An air-driven rotary actuator stands above the lid of a vacuum chamber, on four posts. Please design the post; we use 160 a year.

Datum: the actuator's axis and the lid's upper face. The posts stand at the corners of a rectangle, 32 × 54 mm, centred on the axis. Below them is a plate whose upper face is at 4 mm; an M4 screw comes up through it and enters the post by 8 mm. The actuator's underside belongs at 70 mm, and an M4 screw comes down through it and enters by 10 mm.

Between the posts a large nut is turned, which needs 21 mm round the axis.

The actuator gives 0.6 N·m, in both directions, and ends each swing against a stop. Its shaft is coupled to another one below, so it has to stand square. Room air, up to 60 °C.

Length and threads follow from the neighbours: 70 − 4 = 66 mm, with M4 at both ends. What remains is the thickness, and the load hardly asks for any. Each post is 31.4 mm from the axis and takes 0.6 / (4 × 0.0314) = 4.8 N sideways, which bends it by only 4.8 × 33 / 96 = 1.7 MPa at its ends.

I choose 10 mm because it leaves 3 mm of metal round the thread and a broad ring for the post to stand on. The inner side is then 26.4 mm from the axis, clear of the nut.

The post is 304 bright bar, faced and tapped in the lathe. The bar's own surface stays as it is, and nothing needs coating. Facing makes the ends square to the bar, but the actuator stands square to the lid only if its four posts are equally long: a difference of 0.1 mm across 32 mm tips it by 0.18°. So all are faced to one stop in the lathe, and the four may differ by 0.1 mm at most.

Both threads are 12 mm deep, 2 mm more than the longer screw needs, so the post can go in either way up.

CAD program (build123d, mm):

```python
"""Actuator post, drawn about its own axis; z = 0 is the lid's upper face."""

from functools import cache
from build123d import *

PITCH = {2: 0.4, 3: 0.5, 4: 0.7, 5: 0.8, 6: 1, 8: 1.25, 12: 1.75, 16: 2}
G18, G14, G38 = 9.73, 13.16, 16.66  # pipe threads
PIPE_PITCH = {G18: 0.907, G14: 1.337, G38: 1.337}
ACTUATOR_Z = 70
ACTUATOR_BASE_T = 4
ADD, CUT = Mode.ADD, Mode.SUBTRACT
HERE = Location()
FLIP = Rot(180, 0, 0)


def outline(points, plane=Plane.XY):
    """A sketch through (u, v) corners; (u, v, r) is rounded, and (u, v, -c) chamfered."""
    with BuildSketch(plane) as sketch:
        Polygon(*[point[:2] for point in points], align=None)
        for u, v, *size in points:
            if size and size[0]:
                (fillet if size[0] > 0 else chamfer)(sketch.vertices().sort_by_distance((u, v, 0))[0], abs(size[0]))
    return sketch.sketch


def rod(d, z0, z1, places=(HERE,), mode=ADD):
    with Locations(*places), Locations((0, 0, (z0 + z1) / 2)):
        Cylinder(d / 2, z1 - z0, mode=mode)


def bore(d, z0, z1, places=(HERE,)):
    rod(d, z0, z1, places, CUT)


def turn(profile, place=HERE, mode=ADD):
    """Revolves (r, z) points about a place's z axis."""
    revolve(place * outline(profile, Plane.XZ), axis=Axis.Z.located(place), mode=mode)


def turned_bar(d, z0, z1, edge=0.5):
    turn([(0, z0), (d / 2, z0, -edge), (d / 2, z1, -edge), (0, z1)])


def tap_drill(d):
    return round(d - {**PITCH, **PIPE_PITCH}[d] + 0.01, 1)


def tap_holes(d, deep, places):
    """Blind threads down each place's z axis, drilled three pitches deeper."""
    bore(d, -deep, 0, places)
    bore(tap_drill(d), -deep - 3 * {**PITCH, **PIPE_PITCH}[d], 0, places)


@cache
def make_actuator_post():
    with BuildPart() as post:
        turned_bar(10, ACTUATOR_BASE_T, ACTUATOR_Z)
        tap_holes(4, 12, [Pos(0, 0, ACTUATOR_Z), Pos(0, 0, ACTUATOR_BASE_T) * FLIP])
    return post.part


result = make_actuator_post()
```
